- A clockwork toy needs a gear wheel on its crankshaft to drive the speed-limiting end of the train.
- Mates with a pinion of 8 teeth, module 0.5, 20° pressure angle, profile shift +0.3, 4 mm long. Shaft centres are 12.0 mm apart, and the pinion must turn five times as fast.
- Sits on a knurled 2.8 mm seat of the crankshaft and must not slip on it. One face bears on the end of another pinion.
- A collar on a neighbouring shaft comes within 11.0 mm of the crankshaft's axis, in the wheel's own plane.
- Torque up to 15 N mm at about 60 rpm, one direction, with a drop of oil.
- The shafts run in punched holes with 0.1 mm of play.
- 20,000 a year.

Five to one on 8 teeth gives 40 teeth, and module 0.5 then gives exactly the 12.0 mm centres. The pinion is shifted by +0.3, so the wheel gets −0.3 and the centre distance stays standard. Its tip radius becomes 10 + 0.5 × 0.7 = 10.35 mm, which clears the collar by 0.65 mm.

The tooth force is only 15 / 10 = 1.5 N, so stamped 0.8 mm DC01 is enough and no teeth need cutting. Teeth, bore and holes fall in one stroke, so the teeth run true to the bore.

The teeth are thinned by 0.12 mm for backlash, because the shafts have play in their holes. The bore is 2.75 mm, 0.05 mm under the seat, and grips the knurl.

Four 3.5 mm holes at 5.5 mm radius lighten the wheel. They leave about 2 mm of metal to the tooth roots and 2.4 mm to the bore.

The part in CadQuery (millimetres):

```python
"""Second wheel."""

from math import acos, cos, degrees, radians, sin, tan
import cadquery as cq

TIGHT = 0.05
MODULE, SHIFT, BACKLASH, PRESSURE_ANGLE = 0.5, 0.3, 0.12, 20
SECOND_TEETH = 40
WHEEL_T = 0.8
CRANK_SEAT_D = 2.8


def polar(r, angle):
    return r * cos(radians(angle)), r * sin(radians(angle))


def gear_outline(teeth, shift, thinning):
    """Involute teeth, the first on +x; the flanks are radial below the base circle."""
    pitch_r = MODULE * teeth / 2
    base_r = pitch_r * cos(radians(PRESSURE_ANGLE))
    tip_r = pitch_r + MODULE * (1 + shift)
    root_r = pitch_r - MODULE * (1.25 - shift)
    mid_r = (base_r + tip_r) / 2

    def involute(r):
        return degrees(tan(acos(base_r / r)) - acos(base_r / r))

    half = (
        90 / teeth
        + degrees((shift * MODULE * tan(radians(PRESSURE_ANGLE)) - thinning / 2) / pitch_r)
        + involute(pitch_r)
    )
    foot, mid, tip = half, half - involute(mid_r), half - involute(tip_r)

    outline = cq.Workplane("XY").moveTo(*polar(root_r, -foot))
    for k in range(teeth):
        centre = 360 * k / teeth
        if k > 0:
            outline = outline.lineTo(*polar(root_r, centre - foot))
        outline = (
            outline.lineTo(*polar(base_r, centre - foot))
            .threePointArc(polar(mid_r, centre - mid), polar(tip_r, centre - tip))
            .lineTo(*polar(tip_r, centre + tip))
            .threePointArc(polar(mid_r, centre + mid), polar(base_r, centre + foot))
            .lineTo(*polar(root_r, centre + foot))
        )
    return outline.close()


teeth = SECOND_TEETH
bore = CRANK_SEAT_D - TIGHT
holes = 4
hole = 3.5
hole_r = 5.5

wheel = (
    gear_outline(teeth, -SHIFT, BACKLASH)
    .extrude(WHEEL_T)
    .faces(">Z")
    .workplane(origin=(0, 0, 0))
    .hole(bore)
    .faces(">Z")
    .workplane(origin=(0, 0, 0))
    .polarArray(hole_r, 0, 360, holes)
    .hole(hole)
)

result = wheel
```
